Two feed rollers in a wood shredder must turn at the same speed in opposite senses. A matching pair of these wheels links them.

- The shafts are parallel, 230 mm apart, and turn at 116 r/min.
- Each shaft is 40 mm, with two opposed keys 12 mm wide and 70 mm long that stand 3 mm proud.
- A spacer and an end washer grip the wheel over a length of 78 mm.
- A guard leaves a radius of 128 mm round each shaft.
- The torque passed on is 740 N m in a jam; an overload device lets go at 1,750 N m.
- The frame is welded, so the centre distance varies slightly.
- Grease is added by hand; dust gets in.
- 100 wheels a year.

Equal speeds make the pitch diameter equal to the centre distance: 46 teeth of module 5 give 230 mm, and the 240 mm tips fit inside the guard. Each tooth is thinned by 0.3 mm, which gives the pair 0.6 mm of backlash, as a welded frame won't hold its centres exactly.

At 740 N m the teeth carry 740 / 0.115 = 6.4 kN. On a 30 mm face that is about 6,400 / (30 × 5 × 0.4) = 107 MPa in bending, and about 250 when the overload device lets go. C45 stands that, and induction hardening protects the flanks against dust.

The keys need more length than the teeth, so a 72 mm hub runs the full 78 mm and the rim starts 10 mm from one end. Each key then bears at about 106 MPa in a jam. The blank is turned, the keyways broached and the teeth hobbed, and the bore is ground after hardening.

The part in build123d (millimetres):

```python
"""Gear. Involute teeth of 20 degrees, one centred on +x."""

import math
from build123d import *

def polar(r, angle, about=(0, 0)):
    return (about[0] + r * math.cos(math.radians(angle)), about[1] + r * math.sin(math.radians(angle)))


def heading(p, q):
    return math.degrees(math.atan2(q[1] - p[1], q[0] - p[0]))


GEAR_MODULE, GEAR_TEETH, GEAR_FACE, GEAR_BACKLASH = 5, 46, 30, 0.3  # one of a reversing pair
SHAFT_D = 40
KEY_W = 12
KEY_TOP = 23.3
KEYED_HUB_L = 78
GEAR_START = 10


def half_section(corners):
    """Radius and z round a turned piece, from corners (diameter, z); a third number chamfers that corner."""
    plain, out = [(c[0] / 2, c[1]) for c in corners], []
    for k, (c, p) in enumerate(zip(corners, plain)):
        out += [polar(c[2], heading(p, plain[j % len(plain)]), p) for j in (k - 1, k + 1)] if len(c) > 2 else [p]
    return out


def turned(corners):
    with BuildSketch(Plane.XZ) as section:
        with BuildLine():
            Polyline(*half_section(corners), close=True)
        make_face()
    return section.sketch


def hub_keyway(w=KEY_W, top=KEY_TOP, count=1):
    with BuildSketch() as slot:
        with PolarLocations(0, count):
            Rectangle(top, w, align=(Align.MIN, Align.CENTER))
    return slot.sketch


GEAR_TIP = GEAR_MODULE * (GEAR_TEETH + 2)
GEAR_BLANK = [(SHAFT_D, 0, 0.7), (72, 0, 1), (72, GEAR_START), (GEAR_TIP, GEAR_START, 1), (GEAR_TIP, GEAR_START + GEAR_FACE, 1), (72, GEAR_START + GEAR_FACE),
              (72, KEYED_HUB_L, 1), (SHAFT_D, KEYED_HUB_L, 0.7)]

pitch = GEAR_MODULE * GEAR_TEETH / 2
base, root = pitch * math.cos(math.radians(20)), pitch - 1.25 * GEAR_MODULE
involute = lambda r: math.degrees(math.tan(math.acos(base / r)) - math.acos(base / r))
half = lambda r: 90 / GEAR_TEETH - math.degrees(GEAR_BACKLASH / 2 / pitch) + involute(pitch) - involute(r)
radii = [root + k * (GEAR_TIP / 2 + 0.2 - root) / 4 for k in range(5)]
with BuildPart() as gear:
    revolve(turned(GEAR_BLANK), Axis.Z)
    with BuildSketch(mode=Mode.PRIVATE) as gap:
        with BuildLine():
            flanks = [[polar(r, s * (180 / GEAR_TEETH - half(r))) for r in radii] for s in (-1, 1)]
            for flank in flanks:
                Spline(*flank)
            ThreePointArc(flanks[0][0], (root, 0), flanks[1][0])
            Polyline(flanks[0][-1], (GEAR_TIP / 2 + 2, 0), flanks[1][-1])
        make_face()
    with BuildSketch():
        with PolarLocations(0, GEAR_TEETH, 180 / GEAR_TEETH):
            add(gap.sketch)
        add(hub_keyway(count=2))
    extrude(amount=KEYED_HUB_L, dir=(0, 0, 1), mode=Mode.SUBTRACT)

result = gear.part
```
